Paper on our pen plotter is held by two bought clipboard clips, 100 mm long. Each clip's wire has to close flat on a cutting mat that is 3 mm thick, but the clip is screwed to the bed beside the mat. We need a piece under each clip, 1,000 a year.

Datum: the middle of the clip's back edge, x along the clip, y toward the mat.
- Clip screws: M3 at (−36, 15) and (36, 15), on through the bed.
- The clip's plate and spring barrel cover y = 0 to 24.
- The wire lands at y = 26.5.
- The mat's edge is at y = 24 for one clip and y = 25 for the other.

The load is the clip's own spring and a pupil's thumb. It is in full view.

The pad's job is height: the clip's base must stand level with the mat's top, or the wire meets the paper at a slant. So it is 3 mm thick, the same as the mat, and laser-cut from black cast acrylic sheet with no further work on the faces.

It is 102 mm long, 1 mm more than the clip at each end, so the clip never overhangs an edge. Its 24 mm depth supports the whole base and spring barrel. At the nearer place it just meets the mat, so the paper has no gap to dip into there.

The two 3.6 mm holes sit 72 mm apart and 15 mm from the back edge, and the clip's own screws clamp the pad to the bed. The corners are rounded to 3 mm because hands pass over them.

The part in build123d (millimetres):

```python
"""Clip pad."""

from build123d import *

M3_CLEAR = 3.6
THIN = 3
CLIP_L = 100
CLIP_W = 24
CLIP_PITCH = 72
CLIP_HOLE_Y = 15
CLIP_HOLES = [(side * CLIP_PITCH / 2, CLIP_HOLE_Y) for side in (-1, 1)]


def holes(d, places):
    """Round holes in the sketch that is being drawn."""
    with Locations(*places):
        Circle(d / 2, mode=Mode.SUBTRACT)


with BuildPart() as pad:
    with BuildSketch():
        RectangleRounded(CLIP_L + 2, CLIP_W, 3, align=(Align.CENTER, Align.MIN))
        holes(M3_CLEAR, CLIP_HOLES)
    extrude(amount=THIN)

result = pad.part
```
